Five times a year we need a guard for the motor wires of a small radio-controlled boat, where they run across the deck's rear edge in rain and spray. Taking that edge as y 0 (aft positive), the centre line as x 0 and the keels as z 0, the deck lies between z 87 and 89.5, and has bosses for 2.9 mm tapping screws in its rear edge at x ±60, z 83. Two 1.5 mm wires run to starboard at z 99.5, about 3 mm ahead of the edge, and two more cross to port lower down; an actuator's body ends at y -15, a steering lever aft of that swings in to x -82, and no load acts beyond a pupil's hand.

An open angle is enough: a rear wall and a roof, with the front left open so the wires can be laid in and seen. The roof lies at z 104 and reaches 14 mm forward, just short of the actuator. The length of 162 mm ends at x ±81, 1 mm inside the lever's swing.

Two 10 mm tabs hang below the wall and take the screws at z 83. Over the middle 90 mm the wall stops 1 mm above the deck, so water that blows in runs out again. Two shelves, 8 mm wide with their tops at z 98.5, carry the starboard wires clear of the wet deck.

PLA, printed lying on the rear wall: roof and shelves then rise straight up and need no support. With only a hand to bear, 2 mm for the wall and 1.5 mm for the roof suffice.

The part in OpenSCAD (millimetres):

```openscad
// Wire cover.

$fn = 96;

SIDES = [1, -1];  // port, starboard
M3_CLEAR = 3.4;
HULL_TOP = 87;
DECK_T = 2.5;
COVER_W = 162;
COVER_L = 16;
COVER_TOP = 104;
COVER_WALL = 2;
COVER_T = 1.5;
COVER_SLIT_W = 90;  // its wall stands clear of the deck in the middle
COVER_SLIT_H = 1;
COVER_SCREW_X = 60;
COVER_SCREW_Z = 83;
COVER_TAB = 10;
eps = 0.01;

// A box between its six faces.
module block(x0, x1, y0, y1, z0, z1) {
    translate([x0, y0, z0])
        cube([x1 - x0, y1 - y0, z1 - z0]);
}

// The wall with its screw tabs: x is x, y is z.
module wall_profile() {
    difference() {
        translate([-COVER_W / 2, HULL_TOP + 0.5])
            square([COVER_W, COVER_TOP - HULL_TOP - 0.5]);
        translate([-COVER_SLIT_W / 2, HULL_TOP])
            square([COVER_SLIT_W, DECK_T + COVER_SLIT_H]);
    }
    for (s = SIDES)
        translate([s * COVER_SCREW_X, COVER_SCREW_Z])
            difference() {
                square(COVER_TAB, center = true);
                circle(d = M3_CLEAR);
            }
}

union() {
    translate([0, COVER_WALL, 0])
        rotate([90, 0, 0])
            linear_extrude(COVER_WALL)
                wall_profile();
    block(-COVER_W / 2, COVER_W / 2, COVER_WALL - COVER_L, COVER_WALL, COVER_TOP - COVER_T, COVER_TOP);
    for (x = [-55, -15])  // shelves for the wires
        block(x - 4, x + 4, -6, eps, COVER_TOP - 7, COVER_TOP - 5.5);
}
```
